The left column of a tilting cooker carries one cradle bearing, the displays and knobs, and the switchgear. Heights run from its foot; x runs right from the panel's centre.

- Width 80 mm, including a 1.2 mm outer service cover.
- Floor piece 357 mm deep, between front and back; cap 226 mm deep, at 528.8 mm.
- Inner side: 25 mm shaft at height 430, with M8 studs 37.5 mm to each side; switchgear posts, 7.1 mm, at (±127, 44) and (±97, 346).
- Up the sloping front: displays 42 × 25 mm at (3, 496) and (3, 467); 7 mm bushes at 422 and 351; 5 mm lamp at (−25, 494); board posts, 4.2 mm, at x = ±24, heights 336, 432 and 516.
- Up the back: switch, 25 × 45 mm, at 400.
- Cover: M4 threads 14 mm in from the sloping edges, at heights 68, 176, 284, 392, 500 (front) and 25, 156, 275, 395, 494 (back).
- Load: 260 N on the shaft.
- Grease and spray.
- 1,200 a year.

Everything inside must be fitted and repaired from the outer side, since the cradle moves past the inner one. That makes the column a channel: an inner wall, a front and a back folded from one laser-cut blank, left open outward.

The walls taper from 360 to 226 mm, so front and back each lean 7.2° and the displays face up toward the cook. Each wall ends in a 24 mm lip, wide enough for the cover's clinch nuts. The lips also stiffen the free edges. Their top ends are mitred to meet the cap's lip.

With 260 N on the shaft, 1.2 mm stainless steel 304 is enough for the shell; the bearing gets its own plate behind the wall. The shaft hole is 28 mm, so the shaft never rubs. Display openings have 0.3 mm clearance all round. All holes are cut in the flat blank.

The model, in FreeCAD:

```python
"""Control column. The origin lies at its foot, midway between front and back, on the inner wall's face toward the cradle: 40 mm right of the panel's centre."""

from math import atan2, cos, degrees, radians, sin, tan

import FreeCAD as App
import Part
from FreeCAD import Vector

SKIN = 1.2
CLINCH = {3: (4.2, 6.3, 1.5), 4: (5.4, 7.9, 2), 6: (8.7, 11, 4)}  # self-clinching nuts: hole, body, height
STANDOFF = {3: 4.2, 4: 7.1}  # holes of self-clinching standoffs
STUD_HOLE = {6: 6.1, 8: 8.1}  # for welded studs
RAIL_W = 80
COLUMN_H, COLUMN_FOOT, COLUMN_TOP = 530, 180, 113  # height, and half the depth below and above
LEAN = degrees(atan2(COLUMN_FOOT - COLUMN_TOP, COLUMN_H))
SHELL_W, LIP = RAIL_W - SKIN, 24
COVER_INSET = 14
column_half = lambda z: COLUMN_FOOT - z * tan(radians(LEAN))
WALL_SCREWS = [
    *[(COVER_INSET - column_half(z), z) for z in (68, 176, 284, 392, 500)],
    *[(column_half(z) - COVER_INSET, z) for z in (25, 156, 275, 395, 494)],
]
KNOBS = [(0, 422), (0, 351)]
DISPLAYS, DISPLAY_W, DISPLAY_H = [(3, 496), (3, 467)], 42, 25
LAMP = (-25, 494)
PANEL_POSTS = [(x, s) for x in (-24, 24) for s in (336, 432, 516)]
BREAKER_AT = 400
TILT_H = 430
TRUNNION_D = 25
BEARING_BOLTS = [(-37.5, 0), (37.5, 0)]
GEAR_PLATE_SCREWS = [(-127, 44), (127, 44), (-97, 346), (97, 346)]
X, Y, Z = Vector(1, 0, 0), Vector(0, 1, 0), Vector(0, 0, 1)
upright = App.Rotation(X, 90)
leaning = App.Rotation(X, 90 - LEAN)
cover = App.Placement(Vector(-SHELL_W, 0, 0), App.Rotation(Z, 90) * upright)
axle = App.Placement(Vector(0, 0, TILT_H), App.Rotation(Z, -90) * upright)
panel = App.Placement(Vector(-RAIL_W / 2, -COLUMN_FOOT, 0), leaning)
back = App.Placement(Vector(-RAIL_W / 2, COLUMN_FOOT, 0), App.Rotation(Z, 180) * leaning)
shifted = lambda points, by: [(x + by[0], y + by[1]) for x, y in points]


def bend(x, length, start):
    """A quarter bend of the sheet around an upright axis at x, from the start angle on."""
    quarter = Part.makeCylinder(2 * SKIN, length, Vector(0, 0, 0), Z, 90)
    quarter = quarter.cut(Part.makeCylinder(SKIN, length))
    return quarter.rotated(Vector(0, 0, 0), Z, start).translated(Vector(x, 0, 0))


def pierce(shape, plane, points, d, depth=6):
    """Round holes that reach depth to both sides of the plane."""
    holes = [Part.makeCylinder(d / 2, 2 * depth, Vector(x, y, -depth)) for x, y in points]
    return shape.cut([hole.transformed(plane.toMatrix()) for hole in holes])


def window(shape, plane, points, width, height):
    """Rectangular openings through the sheet whose outer face lies on the plane."""
    boxes = [Part.makeBox(width, height, 3 * SKIN, Vector(x - width / 2, y - height / 2, -2 * SKIN)) for x, y in points]
    return shape.cut([box.transformed(plane.toMatrix()) for box in boxes])


def symmetric(half):
    """The whole outline from its right half, given from the bottom up."""
    return [*half, *[(-x, y) for x, y in reversed(half)]]


MITRE = (LIP - 2 * SKIN) / tan(radians(45 + LEAN / 2))


def column_shell():
    """A tapered channel, open toward the outside, with a lip on each wall for the cover."""
    t, top = SKIN, COLUMN_H - SKIN
    half = lambda z: column_half(z) - 2 * t / cos(radians(LEAN))
    outline = [Vector(0, y, z) for y, z in symmetric([(half(0), 0), (half(top), top)])]
    web = Part.Face(Part.makePolygon(outline + outline[:1])).extrude(Vector(-t, 0, 0))

    # one wall, drawn upright with its foot at the origin
    length = (top - 2 * t * sin(radians(LEAN))) / cos(radians(LEAN))
    reach = LIP - 2 * t
    flat = Part.makeBox(SHELL_W - 4 * t, t, length, Vector(2 * t - SHELL_W, t, 0))
    corners = [
        Vector(-SHELL_W, 0, 0),
        Vector(-SHELL_W, 0, length - t),
        Vector(-SHELL_W, -reach, length - t - (MITRE + t)),
        Vector(-SHELL_W, -reach, reach * tan(radians(LEAN))),
    ]
    lip = Part.Face(Part.makePolygon(corners + corners[:1])).extrude(Vector(t, 0, 0))
    wall = flat.multiFuse([bend(-2 * t, length, 0), bend(2 * t - SHELL_W, length - t, 90), lip])

    # both walls, leaned inward
    walls = [
        upright_wall.rotated(Vector(0, 0, 0), X, way * LEAN).translated(Vector(0, way * half(0), 0))
        for way, upright_wall in ((-1, wall.mirror(Vector(0, 0, 0), Y)), (1, wall))
    ]

    shell = web.multiFuse(walls).removeSplitter()
    shell = pierce(shell, cover, WALL_SCREWS, CLINCH[4][0])
    shell = pierce(shell, axle, [(0, 0)], TRUNNION_D + 3)
    shell = pierce(shell, axle, BEARING_BOLTS, STUD_HOLE[8])
    return pierce(shell, panel, PANEL_POSTS, STANDOFF[3])


column = column_shell()
column = window(column, panel, DISPLAYS, DISPLAY_W + 0.6, DISPLAY_H + 0.6)
column = pierce(column, panel, KNOBS, 7.5)
column = pierce(column, panel, [LAMP], 5.5)
column = window(column, back, [(0, BREAKER_AT)], 25, 45)  # for the breaker
column = pierce(column, axle, shifted(GEAR_PLATE_SCREWS, (0, -TILT_H)), STANDOFF[4])

result = column
Part.show(result)
```
